Under a toy quadcopter's electronics bay hangs a removable holder for its pouch cell, 32 × 20 × 7 mm and 7 g, which pushes with 3.4 N in the worst knock. With ground as z = 0 and the craft's axis as centre, it meets the bay's lower edge at z = 12.7 (35.0 × 32.4 mm, corner radius 5), is held by four 1.4 mm screws at radius 24 on the diagonals, and stays above z = 2; a micro-B socket, 7.5 × 2.6 mm, faces the -y wall at x = 0, z = 12.3, and a switch knob 2.2 mm wide, from z = 11.25 to 13.4, slides 1.5 mm through the +y wall about x = -4.5. A 3 mm infrared lamp at (7.2, -12.5), in a black heat-shrink tube that reaches from the board down to z = 3, 4.4 mm wide at its top and 3.7 mm from z = 9.3 down, and a 6.8 × 3.2 mm receiver at (5.3, 12.6) look down without seeing each other, and a barometer inside needs air; 200,000 a year, moulded without side cores.

PP suits a thin shell that takes knocks, and the load is small, so the skin is 0.8 mm. The floor's underside lies 2.9 mm above the ground. Five ribs hold the cell's long sides with 0.3 mm of play each; two of them, with a low wall between, close the receiver's shaft off from the cell.

Four ears, 5.2 mm wide and 1.2 mm thick, take the screws, and a gusset on each side of the screw braces them to the corners. The openings for socket and knob cross the seam, so this part has only their lower portions, open at the top, and the mould's core forms them on a straight draw.

The floor has a 4.3 mm hole for the lamp's tube, which keeps its light off the receiver, a 7.4 × 3.4 mm window for the receiver, and five slots for air.

The model, in CadQuery:

```python
"""Tub."""

import math

import cadquery as cq

SENSORS = (0, 90, 180, 270)
WALL = 0.9
DRAFT = 1
ARM_Z = 12.7
TUB, TUB_R = (35.2, 32.6), 5  # the bay's outline at its top; by the seam its draft has taken 0.1 off each side, and tub_body does the same
LEDGE_X = 10.5
SKIN = 0.8
ARM_SCREW_R, TUB_EAR_R, TUB_EAR = 24, 23.4, (5.2, 1.2)
TUB_Z = 2.9
VENTS_X, VENT_Y = (-6, -4, -2, 0, 2), -12.6
MOTOR_R = 32
FLOOR_EYE = (7.2, -12.5)
FLOOR_RECEIVER = (5.3, 12.6)
RECEIVER_WINDOW = (7.4, 3.4)
BOARD_Z = 13.6
CELL = (32, 20, 7)
CELL_Z = TUB_Z + SKIN
USB = (7.5, 2.6)
SWITCH_AT = (-4.5, 12.2)
SWITCH_TRAVEL = 1.5
SLIDER_BAR = (6.4, 1.15)
SLIDER_KNOB = 2.2
SLIDER_H = 2.15
SLIDER_PLAY = 0.2
TUB_CLEAR_D = 1.6


def up(z):
    """A level sketch plane whose extrusions rise."""
    return cq.Workplane("XY", origin=(0, 0, z))


def down(z):
    """A level sketch plane whose extrusions fall; its y runs the other way."""
    return cq.Workplane(cq.Plane(origin=(0, 0, z), xDir=(1, 0, 0), normal=(0, 0, -1)))


def rounded(width, height, radius):
    """A rectangle with round corners."""
    return cq.Sketch().rect(width, height).vertices().fillet(radius)


def shrunk(sizes, inset):
    return [size - 2 * inset for size in sizes]


LEDGES = [(sx * LEDGE_X, sy) for sx in (-1, 1) for sy in (-1, 1)]


def four(quarter):
    return [quarter.rotate((0, 0, 0), (0, 0, 1), a) for a in SENSORS]


def seam_windows():
    """Across the seam of bay and tub: one passes the shell of a USB micro-B plug, the other guides the power slider."""
    plug = (
        cq.Workplane("XZ", origin=(0, -TUB[1] / 2, BOARD_Z - USB[1] / 2))
        .placeSketch(rounded(USB[0] + 0.5, USB[1] + 0.5, 0.8))
        .extrude(2, both=True)
    )
    slider_h = SLIDER_H + 2 * SLIDER_PLAY
    slider = (
        cq.Workplane("XZ", origin=(SWITCH_AT[0], TUB[1] / 2, BOARD_Z - slider_h / 2))
        .rect(SLIDER_KNOB + SWITCH_TRAVEL + 4 * SLIDER_PLAY, slider_h)
        .extrude(2, both=True)
    )
    bar = (  # room for the slider's bar
        cq.Workplane("XY", origin=(SWITCH_AT[0], TUB[1] / 2 - 1 - 1.2 / 2, BOARD_Z - 1.5))
        .box(SLIDER_BAR[0] + SWITCH_TRAVEL + 0.3, 1.2, 1.5, centered=(True, True, False))
    )
    return plug.union(slider.union(bar))


def tub_body(inset=0):
    """The tub's outer body, or with an inset the room inside it."""
    return (
        down(ARM_Z)
        .placeSketch(rounded(*shrunk(TUB, 0.1 + inset), TUB_R - inset))
        .extrude(ARM_Z - TUB_Z - inset, taper=DRAFT)
        .faces("<Z")
        .edges()
        .fillet(1.1 - inset)
    )


def tub_ears():
    """Four ears, each braced to the tub's corner by a gusset on both sides of its screw."""
    ear = (
        down(ARM_Z)
        .center(TUB_EAR_R - 3, 0)
        .slot2D(6 + TUB_EAR[0], TUB_EAR[0])
        .extrude(ARM_Z - TUB_Z - 2, taper=DRAFT / 2)
    )
    ceiling = ARM_Z - TUB_EAR[1]
    foot = (TUB_EAR[0] - 2 * WALL + 0.15) / 2
    head = foot - (ceiling - TUB_Z) * math.tan(math.radians(DRAFT / 2))
    pocket = (
        cq.Workplane("YZ", origin=(TUB_EAR_R, 0, 0))
        .polyline([(-foot, TUB_Z), (foot, TUB_Z), (head, ceiling), (-head, ceiling)])
        .close()
        .extrude(7.5, both=True)
    )
    slope = (
        cq.Workplane("XZ")
        .polyline([(ARM_SCREW_R + 0.4, ceiling), (MOTOR_R, ceiling), (MOTOR_R, TUB_Z), (ARM_SCREW_R - 6, TUB_Z)])
        .close()
        .extrude(TUB_EAR[0], both=True)
    )
    screw = up(TUB_Z).center(ARM_SCREW_R, 0).circle(TUB_CLEAR_D / 2).extrude(ARM_Z)
    ear = ear.cut(pocket).cut(slope).cut(screw)
    return four(ear.rotate((0, 0, 0), (0, 0, 1), 45))


def make_tub():
    """It holds the cell, and comes off from below with the four screws of the arms."""
    shaft = 2 * FLOOR_RECEIVER[0] - LEDGE_X  # a fifth rib, on the far side of the receiver
    tub = tub_body()
    for ear in tub_ears():
        tub = tub.union(ear)
    tub = tub.cut(tub_body(SKIN)).cut(seam_windows())

    ribs = (  # they keep the cell in the middle, with 0.3 of play a side
        up(CELL_Z - SKIN / 2)
        .pushPoints([(x, s * (CELL[1] / 2 + 3)) for x, s in LEDGES + [(shaft, 1)]])
        .rect(0.9, 5.4)
        .extrude(CELL[2] - 1.5, taper=DRAFT / 2)
        .faces(">Z")
        .edges("|X")
        .filter(lambda e: abs(e.Center().y) < CELL[1] / 2 + 1)
        .chamfer(1)
    )
    wall = (  # a wall between two ribs shuts the receiver's shaft off from the cell
        up(CELL_Z - SKIN / 2)
        .center(FLOOR_RECEIVER[0], CELL[1] / 2 + 0.9)
        .rect(LEDGE_X - shaft, SKIN)
        .extrude(CELL[2] - 2.7, taper=DRAFT / 2)
    )
    tub = tub.union(ribs).union(wall)

    # for the floor sensor's emitter and receiver, and the barometer's air
    eye = up(TUB_Z).center(*FLOOR_EYE).circle(2.15).extrude(SKIN + 0.3)
    receiver = (
        up(TUB_Z)
        .center(FLOOR_RECEIVER[0], FLOOR_RECEIVER[1] + 0.5)
        .placeSketch(rounded(*RECEIVER_WINDOW, 1))
        .extrude(SKIN + 0.3)
    )
    vents = (
        up(TUB_Z)
        .pushPoints([(x, VENT_Y) for x in VENTS_X])
        .slot2D(3.4, 1.05, 90)
        .extrude(SKIN + 0.3)
    )
    return tub.cut(eye).cut(receiver).cut(vents)


result = make_tub()
```
